This part closes the underside of a bench robot's hollow base, below its electronics, and lets cooling air in. x runs right from the middle, y back from the front panel's face; z = 0 is the base's rim.

- The rim is 584 mm wide and starts at y 55. A fixed rear panel starts at y 560.
- M4 threads in the rim: (±281, 66), (−100, 69), (142, 69), (±280, 295), (±280, 532). At x −100 and 142 the cover also clamps two tabs that lie flush in the rim.
- Rubber feet, 26 mm across, at (±276, 106) must stay on when the cover comes off. The bench is 20 mm below the rim.
- A fan's grille in the rear wall has 1,600 mm² of open area. Air should enter near the front, through gaps that stop a finger.
- Dry indoor use; 400 a year.

The cover carries little, so 1 mm galvanised sheet is enough. It is laser cut, bent once and needs no paint.

At 578 mm wide it stays 3 mm inside the rim on each side, and it ends 1 mm before the rear panel. Eight 4.5 mm holes match the threads. Two notches, open to the sides, pass the front feet with 2 mm to spare, so the cover lifts off without touching them.

The rear edge has no screw between x −280 and 280. Flat 1 mm sheet would sag and rattle over that length, so the edge is folded down into a lip that reaches 10 mm below the rim. That leaves 10 mm above the bench.

Air enters through 32 slots of 50 × 5 mm in a row at y 175. Together they open about 7,800 mm², nearly five times the grille's area, so they hardly throttle it. A finger doesn't pass 5 mm.

The model, in CadQuery:

```python
"""Bottom cover. z = 0 lies on the base's rim; a lip stiffens the rear edge."""

import math
import cadquery as cq

CLEAR = {3: 3.4, 4: 4.5, 5: 5.5, 6: 6.6, 8: 9}
FEET = [(side * 276, 106) for side in (-1, 1)]
FOOT_D = 26
PANEL_TABS = [(-100, 69), (142, 69)]
FLOOR_CORNERS, SIDE_LUGS = [(-281, 66), (281, 66)], [(side * 280, y) for side in (-1, 1) for y in (295, 532)]
FLOOR_SCREWS = FLOOR_CORNERS + PANEL_TABS + SIDE_LUGS
FLOOR_W = 578
FLOOR_Y = (58, 559)
FLOOR_T = 1
FLOOR_LIP = 10
VENTS = [(x, 175) for x in range(-240, 241, 12) if abs(x) > 50]


def clear_of_feet(t):
    """Notches a sheet under the rim, so that it comes off with the feet in place."""
    return (
        cq.Workplane("XY")
        .pushPoints([(x + math.copysign(FOOT_D / 2, x), y) for x, y in FEET])
        .rect(2 * FOOT_D + 4, FOOT_D + 4)
        .extrude(-t)
        .edges("|Z")
        .fillet(4)
    )


t, (front, rear) = FLOOR_T, FLOOR_Y

# The section of the bent sheet; its inside radius is t
cover = (
    cq.Workplane("YZ")
    .moveTo(front, 0)
    .lineTo(rear - 2 * t, 0)
    .tangentArcPoint((rear, -2 * t), relative=False)
    .lineTo(rear, -FLOOR_LIP)
    .lineTo(rear - t, -FLOOR_LIP)
    .lineTo(rear - t, -2 * t)
    .tangentArcPoint((rear - 2 * t, -t), relative=False)
    .lineTo(front, -t)
    .close()
    .extrude(FLOOR_W / 2, both=True)
    .edges("|Z and <Y")
    .fillet(4)
)

cover = cover.cut(clear_of_feet(t))

# Screw holes and vents
cover = (
    cover.copyWorkplane(cq.Workplane("XY"))
    .pushPoints(FLOOR_SCREWS)
    .circle(CLEAR[4] / 2)
    .cutBlind(-t)
    .copyWorkplane(cq.Workplane("XY"))
    .pushPoints(VENTS)
    .slot2D(50, 5, 90)
    .cutBlind(-t)
)

result = cover
```
